An engine drives two pumps by belts on the side of a cart, close to where people work. This plate covers the belts from outside. A rim and a floor, both folded from 2 mm steel, will follow your outline and be welded to it.

Zero is the engine shaft's centre; sizes run backward and up. Pulleys: engine 67 mm across at (0, 0), oil pump 67 mm at (216, -38), spray pump 319 mm at (409, -3). Both pumps slide from 20 mm forward to 25 mm back to tension their belts. The rim's feet are screwed to lugs at (-191, -143) and (619, -143), from above. Below the spray pump, a bolt head reaches up to -207.

The guard shakes with the engine and must come off sideways for belt changes. Wet air. 25 a year.

The big pulley decides the outline. Slid fully back, its rim reaches 593 mm behind the engine shaft, so the rear edge stands at 598 mm. The top is at 177 mm, 20 mm above the pulley, and slopes down toward the small engine pulley.

The bottom edge runs level at -133 mm and drops to -178 mm only under the big pulley. That leaves 15 mm to the pulley, and with the 2 mm floor still 27 mm to the bolt head. The front edge, at -170 mm, puts the rim's leg 19 mm from its screw, as the rear edge does, so a spanner fits at both.

I use flat S235 sheet, 2 mm like the rim, so both take the same weld. Where the folded strips bend, outer corners are rounded by 3 mm and inner ones by 5 mm. There are no holes, since the rim carries the screws. The plate is laser-cut and powder-coated with the finished guard.

CAD program (OpenSCAD, mm):

```openscad
/*
Guard plate.

x runs backward from the cart's nose and y up from the floor: the engine shaft's centre lies at (645, 508).
*/

$fn = 96;

BED_TOP = 375;
BELT_GUARD_T = 2;
BELT_GUARD = [[475, 600, 3], [960, 685, 3], [1243, 685, 3]];
GUARD_FLOOR = [[1243, BED_TOP], [1228, BED_TOP, 5], [1180, 330, 3], [934, 330, 3], [884, BED_TOP, 5], [475, BED_TOP]];

function xy(p) = [p[0], p[1]];
function unit(v) = v / norm(v);

// The arc of radius r that rounds corner p between its neighbours a and b.
function rounded(a, p, b, r) =
    let (
        u = unit(a - p),
        v = unit(b - p),
        half = acos(u * v) / 2,
        centre = p + unit(u + v) * r / sin(half),
        from = p + u * r / tan(half) - centre,
        to = p + v * r / tan(half) - centre,
        start = atan2(from[1], from[0]),
        sweep = atan2(from[0] * to[1] - from[1] * to[0], from * to),
        steps = ceil($fn * abs(sweep) / 360)
    )
    [for (i = [0 : steps])
        let (angle = start + sweep * i / steps)
        centre + r * [cos(angle), sin(angle)]];

// A profile through [u, v] corners; a third number rounds that corner.
module outline(points) {
    n = len(points);
    polygon([
        for (i = [0 : n - 1])
            let (p = points[i])
            each len(p) > 2
                ? rounded(xy(points[(i + n - 1) % n]), xy(p), xy(points[(i + 1) % n]), p[2])
                : [p]
    ]);
}

module plate(points, t) {
    linear_extrude(height = t)
        outline(points);
}

plate(concat(BELT_GUARD, GUARD_FLOOR), BELT_GUARD_T);
```
